- Top shell of a 104 g toy quadcopter; covers the electronics and keeps two rear arms on their pivots. 200,000 a year, dry outdoor use.
- Datum: x, y from mid-body (nose +y), z from the ground, mm.
- Lower shell's rim: z 46 behind y 9, falling to 35.5 at y 62.5. Half width 13.7 at the nose, 18.1 at y 8.8, 28 at −10.8, 23.6 at −48; tail at −62.3.
- 1.4 × 5 thread-forming screws come from below. Seats: (±19, −19, 43) inside 3.2 mm wells, (±11, −50, 40.4), (±11, 36.5, 39).
- Arm eyes round the first pair top out at z 44.05; rotor lift tips each with 27 N·mm.
- An 11 mm button at (0, 3.5), top z 52.9, snaps in from above. Its hooks rest at z 45.7 with 0.3 play; it must not turn.
- A 6 mm foam cube stands at (0, −8) on z 43.2; squeeze it 0.8.
- A light strip at y 58, top z 35.7, must stay down.

Screws, foam and light strip all meet this shell from below, so I mould it in ABS with all bosses and ribs along the opening direction and no sliding core. The skin is 1.1 mm. Its middle facet is crowned between two creases, which stiffens a roof this thin.

The hinge screws set the height at the hips: their pilot holes run 4.6 mm up from z 43, to 47.6, and must stay under the skin. Ribs beside those bosses end at z 44.12, 0.07 mm above the arm eyes, so the eyes turn freely but cannot tip.

The button runs in an 11.3 mm bore whose collar ends at z 46, where the hooks catch. A small key in the bore stops it turning. A square socket takes the foam's top. A rib across it presses down at z 48.4 and bites the foam's ends, so that it stays put while the canopy is closed. Two ribs end 0.3 mm above the light strip.

The part in build123d (millimetres):

```python
"""Canopy."""

import math
from functools import cache
from build123d import *

WALL = 1.1
DRAFT, CORE_DRAFT = 1.0, 0.6
PILOT_D = 1.1
PILOT_DEPTH = 4.6
BOSS_D = 3.0
BOARD_T = 0.8
SPLIT = 21  # belly cover to tray; the front arms lie on it
DECK = 39  # top of the deck; the rear arms lie on it, so that they fold over the front rotors
RIM, RIM_NOSE, RIM_KNEE = 46, 35.5, 9  # tray to canopy: level behind y = RIM_KNEE, falling to the nose
NOSE = 62.5
RIM_FALL = (RIM - RIM_NOSE) / (NOSE - RIM_KNEE)
CANOPY = [(13.7, NOSE, 0.8), (15.4, 52, 40), (18.1, 8.8, 10), (28, -10.8, 9), (27.5, -24, 60), (23.6, -48, 50), (19.6, -59.2, 5), (0, -64.2, 60)]
ROOF = [(-64, 21, 20, 45.7, 46.1, 47.3), (-57, 21, 19.4, 47.0, 47.7, 49.4), (-45, 24.1, 18.3, 47.4, 49.9, 51.7), (-30, 26.5, 16.8, 47.4, 51.6, 53.2),
        (-12, 27.8, 14.7, 47.4, 52.4, 53.6), (-2, 23.6, 13.6, 47.4, 52.1, 53.2), (9, 18.4, 12.4, 47.2, 51.2, 52.2), (19, 17.5, 11.3, 45.4, 49.8, 50.6),
        (33, 16.6, 9.8, 42.6, 47.1, 47.7), (47, 15.7, 8.6, 39.9, 43.8, 44.2), (53.5, 15.2, 9.8, 38.6, 41.4, 41.7), (58.5, 14.4, 12, 37.7, 38.9, 39.2), (64, 14.9, 14.3, 36.1, 36.4, 36.5)]
CREASE_STEP = 0.55
NOSE_FACET = [(4.7, 48.5, 43.5), (12.2, NOSE, 36.9)]  # half width, y and z of its upper and lower edge
BUTTON_Y = 3.5
BUTTON_D = 11
BUTTON_BEVEL = 0.45
BUTTON_SEAT, BUTTON_BORE, BUTTON_KEY_TOP = 45.7, 11.3, 49.5
BUTTON_PLAY = 0.3
NOSE_SCREW = (11, 36.5)
TAIL_SCREW = (11, -50)
TOWER = 1.4  # the tail screws' seats stand so far above the deck
LAMP_FLOOR, LAMP_Y, LAMP_SIZE = 30.3, 58, (20, 5.4)
HINGE_X = 19
REAR_HINGE_Y = -19
POST_H = 5.1
POST_WEB = 4
FLIGHT_Z = 42.4
BAROMETER_AT = (0, -8)
BAROMETER_FOAM = (6, 6)
FOAM_SQUEEZE = 0.8


def both(half):
    """A whole outline from its right half."""
    return [*half, *[(-p[0], *p[1:]) for p in reversed(half) if p[0]]]


def rectangle(x0, x1, y0, y1, radius=0):
    return [(x0, y0, radius), (x1, y0, radius), (x1, y1, radius), (x0, y1, radius)]


def centred(length, width, radius=0):
    return rectangle(-length / 2, length / 2, -width / 2, width / 2, radius)


def neighbours(corners):
    """Each corner with its radius and the directions toward the corners before and after it."""
    points = [Vector(*c[:2]) for c in corners]
    return [(p, c[2] if len(c) > 2 else 0, (points[k - 1] - p).normalized(), (points[(k + 1) % len(points)] - p).normalized()) for k, (p, c) in enumerate(zip(points, corners))]


def winding(corners):
    return 1 if sum(a[0] * b[1] - a[1] * b[0] for a, b in zip(corners, [*corners[1:], corners[0]])) > 0 else -1


def inset(corners, by):
    """The same outline, so much further in."""
    hand, moved = winding(corners), []
    for p, radius, back, on in neighbours(corners):
        n0, n1 = Vector(back.Y, -back.X) * hand, Vector(-on.Y, on.X) * hand
        q = p + (n0 + n1) * (by / (1 + n0.dot(n1)))
        moved.append((q.X, q.Y, radius and max(radius - by * math.copysign(1, on.cross(back).Z * hand), 0.3)))
    return moved


def outline(corners, z=0):
    """A level face through corners (x, y) or (x, y, radius)."""
    turns = []
    for p, radius, back, on in neighbours(corners[::winding(corners)]):
        p, half = p + (0, 0, z), math.acos(back.dot(on)) / 2
        run = radius / math.tan(half)
        turns.append((p + back * run, p + (back + on).normalized() * (radius / math.sin(half) - radius), p + on * run, radius))
    edges = []
    for (a, middle, b, radius), following in zip(turns, [*turns[1:], turns[0]]):
        edges += ([Edge.make_three_point_arc(a, middle, b)] if radius else []) + [Edge.make_line(b, following[0])]
    return Face(Wire(edges))


def block(corners, z0, z1, draft=0, mode=Mode.ADD):
    """An extrusion that has the outline at z0 and narrows toward z1."""
    face, way = outline(corners), (0, 0, abs(z1 - z0))
    solid = Solid.extrude_taper(face, way, draft) if draft else Solid.extrude(face, way)
    add(Pos(0, 0, z0) * (solid if z1 > z0 else solid.mirror(Plane.XY)), mode=mode)


def boss(at, d, z0, z1, draft=0, mode=Mode.ADD):
    """A round boss or hole that is d across at z0 and narrows toward z1."""
    plane, h = Plane((*at, z0), x_dir=(0.6, 0.8, 0), z_dir=(0, 0, z1 - z0)), abs(z1 - z0)
    add(Solid.make_cone(d / 2, d / 2 - h * math.tan(math.radians(draft)), h, plane) if draft else Solid.make_cylinder(d / 2, h, plane), mode=mode)


def pilot(at, z0, z1):
    """The drafted hole for a screw, with a chamfer at its mouth."""
    boss(at, PILOT_D + 0.05, z0, z1, CORE_DRAFT, Mode.SUBTRACT)
    boss(at, PILOT_D + 0.4, z0, z0 + math.copysign(0.24, z1 - z0), 45, Mode.SUBTRACT)


def across(profile, half, mode=Mode.ADD, plane=Plane.YZ):
    """A side profile, extruded to both sides."""
    add(Solid.extrude(plane.offset(-half) * outline(profile), plane.z_dir * 2 * half), mode=mode)


def sides(at):
    return [at, (-at[0], at[1])]


def row_at(rows, x):
    """A row between the given ones, on curves that never overshoot them."""
    steps = [b[0] - a[0] for a, b in zip(rows, rows[1:])]
    rates = [[(v - u) / h for u, v in zip(a, b)] for a, b, h in zip(rows, rows[1:], steps)]
    slopes = [rates[0], *([2 * p * q / (p + q) if p * q > 0 else 0 for p, q in zip(a, b)] for a, b in zip(rates, rates[1:])), rates[-1]]
    x = min(max(x, rows[0][0]), rows[-1][0])
    k = max(i for i in range(len(steps)) if rows[i][0] <= x)
    t, h = (x - rows[k][0]) / steps[k], steps[k]
    return [(1 + 2 * t) * (1 - t) ** 2 * a + t * (1 - t) ** 2 * h * p + t * t * (3 - 2 * t) * b + t * t * (t - 1) * h * q for a, b, p, q in zip(rows[k], rows[k + 1], slopes[k], slopes[k + 1])]


def spaced(a, b, count):
    return [a + (b - a) * k / (count - 1) for k in range(count)]


def bow(a, b, lift):
    """A shallow curve from a to b whose middle stands out by the vector lift."""
    return Edge.make_bezier(a, (Vector(a) + Vector(b)) / 2 + Vector(lift) * 2, b)


def lines(*points):
    return [Edge.make_line(a, b) for a, b in zip(points, points[1:])]


@cache
def under_rim():
    """All that lies below the joint between tray and canopy."""
    with BuildPart() as part:
        across([(-100, -10), (100, -10), (100, RIM - RIM_FALL * (100 - RIM_KNEE)), (RIM_KNEE, RIM), (-100, RIM)], 70)
    return part.part


@cache
def roof(depth=0):
    """The raised, crowned middle facet, the two flanks and the flat nose facet, so far below the canopy's outer face."""
    sections = []
    for y in spaced(ROOF[0][0], ROOF[-1][0], 33):
        _, half, crease, z_edge, z_crease, z_crown = row_at(ROOF, y)
        step = min(CREASE_STEP, (z_crease - z_edge) / 2)
        fall = z_crease - step - z_edge
        slope = fall / (half - crease) * 1.3
        ends = [(s * (half + 1.2), y, z_edge - 1.2 * slope - depth * math.hypot(1, slope)) for s in (1, -1)]
        tops = [(s * (crease - depth / 2), y, z_crease - depth) for s in (1, -1)]
        feet = [(s * (crease - depth / 2 + step * 0.6), y, z_crease - step - depth) for s in (1, -1)]
        edges = [bow(ends[0], feet[0], (0, 0, 0.11 * fall)), *lines(feet[0], tops[0]), bow(*tops, (0, 0, z_crown - z_crease)),
                 *lines(tops[1], feet[1]), bow(feet[1], ends[1], (0, 0, 0.11 * fall))]
        sections.append(Wire(edges + lines(ends[1], (ends[1][0], y, SPLIT), (ends[0][0], y, SPLIT), ends[0])))
    (x0, y0, z0), (x1, y1, z1) = NOSE_FACET
    fall = (z0 - z1) / (y1 - y0)
    plan = inset(both([(x0, y0), (2 * x1 - x0, 2 * y1 - y0)]), -depth)
    facet = Face(Wire.make_polygon([(x, y, z0 - fall * (y - y0) - depth * math.hypot(1, fall)) for x, y, _ in plan]))
    return Solid.make_loft(sections) - Solid.extrude(facet, (0, 0, 10))


def hinge_boss(y, floor, top):
    """The screw boss that enters a hinge post; the ends of its ribs keep the arm's eye down."""
    for side in (1, -1):
        x, end = side * HINGE_X, floor + POST_WEB
        boss((x, y), BOSS_D + 2 * (top - end) * math.tan(math.radians(CORE_DRAFT)), top, end, CORE_DRAFT)
        for dx, dy in ((3.6, 0.58), (0.58, 3.6)):
            block(rectangle(x - dx, x + dx, y - dy, y + dy), top, floor + POST_H + 0.02, CORE_DRAFT)


FOAM_PLAN = centred(BAROMETER_FOAM[0], BAROMETER_FOAM[0], 0.5)

top, collar = ROOF[4][5] + 1, BUTTON_SEAT + BUTTON_PLAY
foam, foam_top = [(BAROMETER_AT[0] + x, BAROMETER_AT[1] + y, r) for x, y, r in FOAM_PLAN], FLIGHT_Z + BOARD_T + BAROMETER_FOAM[1] - FOAM_SQUEEZE
with BuildPart() as foam_socket:  # its rib bites into the barometer's foam at both ends, and presses it on the board
    block(inset(foam, -1), top, foam_top - 3, CORE_DRAFT)
    block(inset(foam, 0.02), foam_top - 3, top, CORE_DRAFT, Mode.SUBTRACT)
    rear, front = foam[0][1], foam[2][1]
    across([(rear, top), (rear, foam_top - 2.8), (rear + 0.4, foam_top - 2), (rear + 0.45, foam_top), (front - 0.45, foam_top), (front - 0.4, foam_top - 2), (front, foam_top - 2.8), (front, top)], 0.55)
with BuildPart() as inside:  # bosses and ribs
    hinge_boss(REAR_HINGE_Y, DECK, top - 2)
    for at in sides(TAIL_SCREW):
        boss(at, BOSS_D + 0.4, top - 2, DECK + TOWER, CORE_DRAFT)
    for at in sides(NOSE_SCREW):
        boss(at, BOSS_D + 0.3, top - 6, DECK, CORE_DRAFT)
    for x in (-8, 8):
        block(rectangle(x - 0.55, x + 0.55, LAMP_Y - 1, LAMP_Y + 1.8), DECK + 2, LAMP_FLOOR + LAMP_SIZE[1] + 0.3, DRAFT)
    boss((0, BUTTON_Y), BUTTON_BORE + 2.2, top, collar, CORE_DRAFT)
    add(foam_socket.part)
    add(roof(WALL / 2), mode=Mode.INTERSECT)
with BuildPart() as bore:
    boss((0, BUTTON_Y), BUTTON_BORE + 2 * (top - collar) * math.tan(math.radians(CORE_DRAFT)), top, collar - 0.1, CORE_DRAFT)
    block(rectangle(-0.55, 0.55, BUTTON_Y + BUTTON_D / 2 - 0.8, BUTTON_Y + BUTTON_D), collar - 0.1, BUTTON_KEY_TOP, CORE_DRAFT, Mode.SUBTRACT)  # key
    rear, middle, front = (row_at(ROOF, BUTTON_Y + way * BUTTON_D / 2)[5] for way in (-1, 0, 1))
    mouth = Plane((0, BUTTON_Y, middle - BUTTON_BEVEL - 0.6), x_dir=(1, 0, 0), z_dir=(0, rear - front, BUTTON_D))
    add(Solid.make_cone(BUTTON_BORE / 2 - 0.4, BUTTON_BORE / 2 + 1.4, 1.8, mouth))
with BuildPart() as room:
    block(inset(both(CANOPY), WALL), SPLIT + 1, top)
    add(roof(WALL), mode=Mode.INTERSECT)
with BuildPart() as canopy:
    block(both(CANOPY), SPLIT + 2, top)
    add(roof(), mode=Mode.INTERSECT)
    add(under_rim(), mode=Mode.SUBTRACT)
    add(room.part, mode=Mode.SUBTRACT)
    add(inside.part)
    add(bore.part, mode=Mode.SUBTRACT)
    for place, z in (((HINGE_X, REAR_HINGE_Y), DECK + POST_WEB), (TAIL_SCREW, DECK + TOWER), (NOSE_SCREW, DECK)):
        for at in sides(place):
            pilot(at, z, z + PILOT_DEPTH)

result = canopy.part
```
